A hand-moved arm swivels on a cart's deck. Its socket carries the swivel pin and ends the swing. Datum: deck top on the swivel axis, in mm.

- Pin Ø25, in two flanged bushes, 28 outside, 19.5 long under a 1.5 flange.
- Deck: 6 thick, hole Ø33.5. Four M4 button-head screws, heads Ø7.6, go into nuts on radius 22.5, at 30, 150, 230 and 310° from the cart's right.
- A housing floor, 123 to 125 below the deck, locates the socket in a Ø32.2 hole. So the screws must allow 0.75 of float.
- The arm's foot turns on the upper bush's flange, 7.5 above the deck. Its stop slot is 6.5 wide and 5.5 deep, at radius 20.75. The slot's end centres lie 159° to each side of straight back.
- Swing: ±150°. Tilting load: 51 N·m.
- 200 a year.

Tilt is best taken over a long base. I run the socket 134 mm down, so that the lower bush lies level with the housing floor. The bushes are then 120 mm apart, each with 51 / 0.12 = 425 N, and the lower one passes its force straight into the floor.

Everything but the stop is round, so I turn it from 11SMnPb30. The tube is 31.9 mm outside. Its wall is 1.95 mm at the bushes and 2.95 mm between them, where the bore narrows to 26 mm.

The 56 mm collar is 6 mm high, which puts the bush's flange at 7.5. Its 5.5 mm holes give the M4 screws their float, under 9.5 mm counterbores.

A ring is turned on the collar and milled away but for one lug, 6 mm wide and 6.5 high. Its end centres lie at ±9°, so the swing ends at 159 − 9 = 150°. The steel is blackened.

The part in CadQuery (millimetres):

```python
"""Arm socket."""

import math
import cadquery as cq

SOCKET_L = 134
SOCKET_SCREW_R = 22.5
FLOAT_HOLE, FLOAT_BORE, FLOAT_DEPTH = 5.5, 9.5, 2.5  # the housing's floor locates the socket, and its collar floats 0.75 on its screws
STOP_R, STOP_W, STOP_HALF, STOP_H = 20.75, 6, 9, 6.5  # the lug on the socket's collar
SOCKET = [(14.5, -SOCKET_L), (15.45, -SOCKET_L), (15.95, 0.5 - SOCKET_L), (15.95, 0), (28, 0), (28, 5.5), (27.5, 6), (14.5, 6),
          (14, 5.5), (14, -15), (13, -16), (13, 22 - SOCKET_L), (14, 21 - SOCKET_L), (14, 0.5 - SOCKET_L)]


def polar(r, angle):
    return r * math.cos(math.radians(angle)), r * math.sin(math.radians(angle))


def arc_slot(r, middle, half, width, workplane):
    inner, outer = r - width / 2, r + width / 2
    start, end = middle - half, middle + half
    (sx, sy), (ex, ey) = polar(r, start), polar(r, end)
    sdx, sdy = polar(width / 2, start - 90)
    edx, edy = polar(width / 2, end + 90)
    return (
        workplane.moveTo(*polar(outer, start))
        .threePointArc(polar(outer, middle), polar(outer, end))
        .threePointArc((ex + edx, ey + edy), polar(inner, end))
        .threePointArc(polar(inner, middle), polar(inner, start))
        .threePointArc((sx + sdx, sy + sdy), polar(outer, start))
        .close()
    )


def socket_screws():
    return [polar(SOCKET_SCREW_R, a) for a in (30, 150, 230, 310)]


collar_top = cq.Workplane("XY", origin=(0, 0, 6))

part = (
    cq.Workplane("XZ")
    .polyline(SOCKET)
    .close()
    .revolve(360, (0, 0), (0, 1))
    .copyWorkplane(collar_top)
    .pushPoints(socket_screws())
    .cboreHole(FLOAT_HOLE, FLOAT_BORE, FLOAT_DEPTH, 6)
)
stop = arc_slot(STOP_R, 90, STOP_HALF, STOP_W, collar_top).extrude(STOP_H)

result = part.union(stop)
```
